- Somewhere to hang hex keys, a brush and other light tools by a loop, beside the work area of a glue machine.
- It stands horizontally on an upright aluminium face with an M6 hole, threaded 12 mm deep.
- A table passes with its nearest edge 90 mm from that face. Keep the peg at least 50 mm clear of it.
- Loops are up to 12 mm wide and must not slide off when the machine shakes.
- Load: 20 N hanging.
- Gets wiped with solvent, and sticky hands touch it.
- 240 a year.

The clearance allows 40 mm of length; the peg takes 34. A neck of 9 mm diameter and 16 mm length holds the loop, and a 13 mm head stops it from sliding off. A cone joins the two, so a loop lifts over easily, and the tip is bevelled for hands.

It is turned from 303 stainless, which cuts freely and shrugs off solvent. The thread is part of the same piece: an M6 stud 9 mm long, which stays clear of the hole's bottom. A relief of 4.5 mm diameter behind the thread lets the shoulder pull flat against the face.

That relief is the weakest section. With 20 N against the head, 18 mm from the relief's far end, it bends at 360 N mm / 8.9 mm³ = 40 MPa, even if the shoulder gave no support.

The part in build123d (millimetres):

```python
"""Peg, drawn standing up: the face that it screws into lies on z = 0, and z is horizontal in use."""

from functools import cache
from build123d import *

X, Y, Z = Vector(1, 0, 0), Vector(0, 1, 0), Vector(0, 0, 1)
ORIGIN = (0, 0, 0)


def facing(point, way=Z, across=None):
    """A place at the point, with its z axis along way and its x axis along across."""
    return Location(Plane(point, across or (Y if abs(way.X) > 0.999 else X - way * way.X), way))


PEG_L = 34


def turned(profile, points=(ORIGIN,), way=Z, mode=Mode.ADD):
    """A half section of (radius, height), revolved about each point's axis."""
    solid = Solid.revolve(Face(Wire.make_polygon([(r, 0, z) for r, z in profile])), 360, Axis.Z)
    with Locations(*[facing(p, way) for p in points]):
        add(solid, mode=mode)


@cache
def make_peg():
    with BuildPart() as peg:
        turned([(0, -9), (2.4, -9), (3, -8.4), (3, -2), (2.25, -2), (2.25, 0), (4.5, 0), (4.5, PEG_L - 18), (6.5, PEG_L - 16), (6.5, PEG_L - 2), (4.5, PEG_L), (0, PEG_L)])
    return peg.part


result = make_peg()
```
